- Fixed outer race of a roller clutch that locks a prosthetic finger's drive when the current is off.
- Datum: rear face of the aluminium wall that holds it. The wall has a 14 mm seat, 7.7 mm deep, with a ball bearing beyond.
- Rollers: 2 mm across, 7.8 mm long, from 0.25 mm behind the datum to 7.55 mm in front. They lock with their centres on a 5 mm radius.
- A gear wheel turns 0.5 mm behind the datum.
- Load: 1.44 N m, which presses two opposite rollers outward with 2290 N each; half as much again in a rare jolt.
- Thin oil inside; grease or dirt would make the rollers slip.
- Needed: 60 a year.

The contact stress decides the material. Each roller presses 2290 N on 7.5 mm of length, or 305 N/mm. Inside a 12 mm bore that gives 0.418 × √(305 × 206 000 / 1.2) = 3000 MPa. Aluminium would dent at once, so the race is a separate ring of 100Cr6, turned, hardened to 60 HRC and ground.

The bore follows from the rollers: 2 × (5 + 1) = 12 mm. With the 14 mm seat that leaves a wall of 1 mm, too thin to stand alone, so the ring is 14.03 mm outside and pressed in, and the aluminium backs it. A short taper at the front end starts the press. The press bears some 25 MPa on the ring and closes its bore by about 0.01 mm. In a ring ground to 12 mm the rollers would then wedge at a flatter angle and press a tenth harder, so the bore is ground to 12.01 mm beforehand, to measure 12 mm in the wall.

It is 8.1 mm long. The front end reaches the bottom of the seat; the rear stands 0.4 mm out of the wall, covers the rollers' ends and comes within 0.1 mm of the wheel, which shuts the clutch against dirt.

CAD program (build123d, mm):

```python
"""Clutch ring. Z is its axis and points to the front; the datum, the wall's rear face, is at z = 8."""

from build123d import *

RING_D, RACE_D, RING_X = 14, 12, (7.6, 15.7)  # the ring stands out of the wall to within 0.1 of its wheel, which shuts it
PRESS_CLOSES = 0.01  # the bore is ground so much wider, and measures RACE_D once the ring is pressed in


def outline(points, radius=0, plane=Plane.XY, inner=0):
    """A closed polygon with all its corners rounded, or only the inner ones."""
    area = sum(a[0] * b[1] - a[1] * b[0] for a, b in zip(points, [*points[1:], points[0]]))
    corners = [Vector(*p) for p in (points if area > 0 else points[::-1])]
    with BuildSketch(plane) as sketch:
        Polygon(*corners, align=None)
        if radius:
            fillet(sketch.vertices(), radius)
        if inner:
            hollow = [b for a, b, c in zip([corners[-1], *corners], corners, [*corners[1:], corners[0]]) if (b - a).cross(c - b).Z < 0]
            fillet([sketch.vertices().sort_by_distance(p)[0] for p in hollow], inner)
    return sketch.sketch


def half(profile, bore=0):
    """Half the section of a turned piece, from its (diameter, z) outside and its bore."""
    return outline([(bore / 2, profile[0][1]), *((d / 2, z) for d, z in profile), (bore / 2, profile[-1][1])], plane=Plane.XZ)


RING = [(RING_D + 0.03, RING_X[0]), (RING_D + 0.03, RING_X[1] - 0.3), (RING_D - 0.5, RING_X[1])]

with BuildPart() as ring:
    revolve(half(RING, RACE_D + PRESS_CLOSES), Axis.Z)

result = ring.part
```
